Mower blades wear out, and owners swap them with a common hexagon key. This screw is the pivot on which one blade swings.

- It goes up into an M4 metal insert, 6 mm long and 5 mm across, flush with the underside of a plastic disc. That face is the datum.
- The blade is 0.61 mm thick with a 6.5 mm hole. It must swing freely, even with dirt on it, and never slip over the head.
- A guard's edge runs 5.2 mm below the datum; nothing may reach that far.
- The disc spins at 2,800 rpm, and the blade pulls sideways on the screw with 16 N. Stones add shocks.
- Wet grass all season.
- 150,000 a year for new machines.

Tightening must never clamp the blade, so the screw has a shoulder that stops on the insert. It is headed from stainless 304 wire with a rolled thread, which suits 150,000 a year and wet grass.

- **Shoulder:** 5.5 mm across and 1.2 mm long. The blade keeps 0.59 mm of play along it and 1 mm across, so dirt falls out and the blade can fold back.
- **Head:** 9.5 mm across. With the blade pushed fully to one side, the head still overlaps the hole's edge by 1 mm. It is 2.6 mm high, so the screw ends 3.8 mm below the datum, and its chamfered edge lets grass slide off.
- **Relief:** 3 mm across and 1.1 mm long under the shoulder, because the thread can't run right up to it. Shear there is 16 / 7.1 = 2.3 MPa.
- **Thread:** M4, ending 6 mm above the datum, level with the insert's end. A plain thread could work loose under shocks, and a loose screw throws its blade. So a nylon locking patch is fused onto the rolled thread, behind its first two turns, which leaves the screw easy to start by hand. The patch wears, so new blades come with new screws.
- **Socket:** 3 mm hexagon, 2 mm deep.

The part in build123d (millimetres):

```python
"""Blade screw. A shoulder screw, drawn upside down, with its head on top; z = 0 is under its head, and the disc's underside is at z = -1.2."""

from build123d import *

CUT = Mode.SUBTRACT
PIVOT_D = 5.5
PIVOT_LONG = 1.2
PIVOT_HEAD = (9.5, 2.6)
PIVOT_THREAD = 6  # gets a nylon locking patch
RELIEF = (3, 1.1)

d, high = PIVOT_HEAD
with BuildPart() as screw:
    with BuildSketch(Plane.XZ):
        Polygon((0, high), (d / 2 - 1.2, high), (d / 2, high - 1.2), (d / 2, 0), (PIVOT_D / 2, 0), (PIVOT_D / 2, -PIVOT_LONG),
                (RELIEF[0] / 2, -PIVOT_LONG), (RELIEF[0] / 2, -PIVOT_LONG - RELIEF[1]), (2, -PIVOT_LONG - RELIEF[1]), (2, -PIVOT_LONG - PIVOT_THREAD), (0, -PIVOT_LONG - PIVOT_THREAD), align=None)
    revolve(axis=Axis.Z)
    with BuildSketch(Plane.XY.offset(high)):
        RegularPolygon(3 / 2, 6, major_radius=False)
    extrude(amount=-2, mode=CUT)

result = screw.part
```
